A hopper's latch lever turns on a 24 mm steel pin, carried by two equal brackets on the base's rear cross member. Design the bracket.

From the pin's axis:
- the cross member's flat top is 36 mm below and reaches 40 mm forward;
- its vertical rear face is 35 mm behind, and the outer corner between them is rounded to 16 mm;
- the chute's back wall is 50 mm in front;
- 44 mm washers run against the bracket's outer side.

The latch hook sits just outside one bracket, so that bracket takes the most: 3 kN, mainly upward. The member's top is only a 6.35 mm ledge and should not be bent by this pull. The pin turns 30 degrees at each dump, ungreased and in the rain. Quantity: 1,200 a year.

An upward pull on a foot that stood only on the ledge would try to bend the ledge up. The bracket therefore wraps round the corner: its foot stands on the top, and a tail 30 mm wide runs 39 mm down the rear face. Welded there, it hands the pull to the upright web.

The tail needs this width to spare the ledge. The pull acts 50 mm in front of the tail's middle, so the tail is bent as well as stretched: 3,000 N x 50 mm / (8 x 30² / 6 mm³) + 3,000 N / (8 x 30 mm²) = 138 MPa, while mild steel yields at 235 MPa. In a tail only 16 mm wide the same sum, with a 43 mm lever, comes to 401 MPa, and the ledge would have to take part of the bending.

It is cut by laser from 8 mm mild steel plate, with no bends. The eye has a 22 mm outer radius round a 24.8 mm hole, which leaves 9.6 mm of steel at the thinnest point. The stress in the eye is small: 3,000 N / (2 x 9.6 x 8 mm²) = 20 MPa. The 0.8 mm of play leaves room for the zinc and for two brackets that are not perfectly in line.

Straight flanks run from the eye to the foot. Hot-dip zinc covers the plate after welding.

CAD program (CadQuery, mm):

```python
"""Pin bracket. Wraps round the rear member's corner, so that the latch pulls on its web."""

from math import acos, atan2, cos, hypot, sin
import cadquery as cq

PIN_HOLE = 24.8
PIVOT_BACK = 35
PIVOT_RISE = 36
BRACKET_T = 8
BRACKET_R = 22


def tangent_point(r, point, side):
    """Where the line from a point touches the eye; side is 1 for counterclockwise, -1 for clockwise."""
    x, y = point
    angle = atan2(y, x) + side * acos(r / hypot(x, y))
    return r * cos(angle), r * sin(angle)


def lug(t, r, *foot):
    """A plate that runs from a round eye to the corners of its foot."""
    a = tangent_point(r, foot[0], -1)
    b = tangent_point(r, foot[-1], 1)
    return (
        cq.Workplane("XY")
        .polyline([a, *foot, b])
        .threePointArc((0, r), a)
        .close()
        .moveTo(0, 0)
        .circle(PIN_HOLE / 2)
        .extrude(t / 2, both=True)
    )


result = lug(
    BRACKET_T,
    BRACKET_R,
    (-36, -PIVOT_RISE),
    (PIVOT_BACK, -PIVOT_RISE),
    (PIVOT_BACK, -75),
    (PIVOT_BACK + 30, -75),
    (PIVOT_BACK + 30, -20),
)
```
